- Two of these widen the end of a sliding boom tube to carry the wrist of a robot arm.
- Datum: the wrist's pivot axis, on the tube's centre line.
- The tube is aluminium, 60 × 60 mm with a 4 mm wall, and ends 18 mm past the axis.
- The wrist's side plates have their inner faces 41.3 mm from the centre plane.
- A flanged bush goes in on each side: 18 mm outside, 12 mm long, with a flange 24 mm across and 1 mm thick.
- When the tube is retracted, the outer boom's mouth is 135 mm behind the axis.
- The wrist swings round the end; parts stay within 45 mm of the axis there.
- Spacers 21 mm across, on the wrist's lever pin, swing up under the plates. With the wrist fully down, their centre is 68 mm behind the axis and 41 mm below it.
- The pivot carries 7 kN, half on each side.
- 40 a year.

The tube's sides are 30 mm from the centre plane and the wrist's plates 41.3 mm. A 10 mm plate on each side brings the face to 40 mm. With the bush's 1 mm flange, 0.3 mm of play is left.

I cut the plates by laser from 6061-T6 and weld them to the tube. The 18 mm hole is reamed through plate and wall together, which gives the bush its full length of support. At 3.5 kN it presses with about 3,500 / (18 × 11) = 18 MPa, low enough for metal softened by welding.

The end is rounded by 27 mm and reaches 28 mm past the axis. That leaves 19 mm of metal round the hole and stays inside the wrist's swing.

The plate is 161 mm long and starts 2 mm clear of the boom's mouth, so the weld spreads the load along the tube. Its upper edge is 2 mm below the tube's top, and its rear 48 mm is 10 mm deeper below. In front of that the lower edge slopes up, which clears the lever pin's spacers by 1 mm.

The part in FreeCAD (millimetres):

```python
"""Yoke plate. x runs along the boom from its elbow, so the wrist's pivot axis is at x = 1330, z = 0; y = 0 is the middle of the plate's thickness, 35 mm from the tube's centre plane."""

import FreeCAD as App
import Part
from FreeCAD import Vector

BOOM_X = (-66, 1195)
WRIST_X = 1330


def corner_edges(shape, x):
    """Edges through the plate's thickness at this x."""
    return [e for e in shape.Edges if abs(e.CenterOfMass.y) < 1e-4 and abs(e.CenterOfMass.x - x) < 1e-4]


points = [(BOOM_X[1] + 2, -38), (1245, -38), (1262, -28), (WRIST_X + 28, -28), (WRIST_X + 28, 28), (BOOM_X[1] + 2, 28)]
profile = Part.makePolygon([Vector(x, -5, z) for x, z in points + points[:1]])
plate = Part.Face(profile).extrude(Vector(0, 10, 0))
plate = plate.makeFillet(2, corner_edges(plate, BOOM_X[1] + 2))
plate = plate.makeFillet(27, corner_edges(plate, WRIST_X + 28))

hole = Part.makeCylinder(18 / 2, 12, Vector(WRIST_X, -6, 0), Vector(0, 1, 0))

result = plate.cut(hole)
Part.show(result)
```
